The knob passes thumb force and dial rotation to a pipette's spindle, and its foot sets the stroke. Heights are from that foot at rest.

- Spindle: 5 mm hexagon, end at 9.5, tapped M3. A 4.6 mm spring, 9 ± 0.75 long, stands on it and lifts the knob with 14 to 23 N against the head of an ISO 4762 M3 x 16 screw, reached from above.
- Stop: a flat ring, 6.2 to 14 mm across, at -16; it yields 2.5 further.
- Lock collar: bore 12.25; two opposite ribs, 3.2 wide, tips at radius 5.05, at 3.5 to 9.2. It lifts 2.5.
- Cap: edge at 30.5, recess 13.1 across and 4.2 deep. Two central legs, 3.1 wide and 7.14 across, have barbs 7.6 across that catch 1.25 above the edge. Two keys, 1.4 wide and 1.2 high, hang from the recess's roof at right angles to the legs.

30 N thumb force, 0.1 N m, 121 °C steam. 50,000 a year.

Any creep here changes the delivered volume, so the material is PEI, which stays stiff far above 121 °C.

From below, a hexagonal socket slides on the spindle. It is 5.3 mm across flats at the foot and, with draft, 5.1 mm at the spindle's end. It continues past that end to house the spring. A 2 mm web closes it and carries the screw's head; 23 N in shear round the 4.9 mm socket is under 1 MPa. Above the web, a 7.2 mm well admits the key and the cap's legs.

Two grooves, 3.5 mm wide with floors at radius 4.9, leave the collar's ribs 0.15 mm a side. They run the full 30.5 mm shank, because with the collar lifted and the knob fully down the ribs reach 30.2 mm above the foot.

Windows for the cap's barbs lie in line with the grooves, so the same two slides form both. The 13 mm head has two keyways that make the cap turn with it.

CAD program (OpenSCAD, mm):

```openscad
// Knob.

$fn = 96;

DRAFT = 0.6;
GATE_FLAT = 0.6;
HEX = 5;
CAP_Z = 141;
KNOB_D = 12.2;
KNOB_Z = 110.5;
KNOB_HEAD_D = 13;
KNOB_HEAD_H = 4.2;
SPLINES = 2;
SPLINE_W = 3.5;
SPLINE_R = 4.9;
WELL_D = 7.2;
CAP_CATCH = 1.2;
SOCKET_L = 9.5;
WEB = 2;
CAL_D = 3;
CAL_SPRING_L = 9;
WEB_Z = KNOB_Z + SOCKET_L + CAL_SPRING_L;

length = CAP_Z - KNOB_Z;
web = WEB_Z - KNOB_Z;
r = KNOB_HEAD_D / 2;
top = length + KNOB_HEAD_H;
eps = 0.01;

function lean(length) = length * tan(DRAFT);

// Two bars outside the radius floor: the knob's grooves and keyways.
module spokes(floor, width, low, high) {
    translate([0, 0, low])
        linear_extrude(high - low)
            difference() {
                for (i = [0 : SPLINES - 1])
                    rotate(i * 360 / SPLINES)
                        translate([2, -width / 2])
                            square([5, width]);
                if (floor > 0)
                    circle(floor);
            }
}

// The drafted shank and the head.
module body() {
    rotate_extrude()
        polygon([
            [0, 0],
            [KNOB_D / 2 - lean(length), 0],
            [KNOB_D / 2, length],
            [r, length],
            [r, top - 2],
            [r - 0.3, top],
            [0, top]
        ]);
}

// The hexagon that slides on the spindle, with draft toward the web.
module socket() {
    flat = HEX / 2 + 0.15;
    translate([0, 0, -eps])
        cylinder(h = web + eps,
                 r1 = (flat + lean(eps)) / cos(30),
                 r2 = (flat - lean(web)) / cos(30),
                 $fn = 6);
}

module well() {
    floor_z = web + WEB;
    translate([0, 0, floor_z])
        cylinder(h = top - floor_z + eps,
                 r1 = WELL_D / 2 - lean(top - floor_z),
                 r2 = WELL_D / 2 + lean(eps));
}

module knob() {
    difference() {
        body();
        spokes(SPLINE_R, SPLINE_W, -eps, length + eps);
        // windows for the cap's barbs, its keyways, the well for the calibration screw, and the socket that slides on the spindle
        spokes(0, SPLINE_W, length, length + CAP_CATCH);
        rotate(90)
            spokes(0, 1.6, top - 1.3, top + eps);
        well();
        socket();
        translate([0, 0, web - eps])
            cylinder(h = WEB + 2 * eps, d = CAL_D + 0.2);
        // flat for the gate
        translate([-r, -r - 1, -1])
            cube([2 * r, 1 + GATE_FLAT / 2, top + 2]);
    }
}

knob();
```
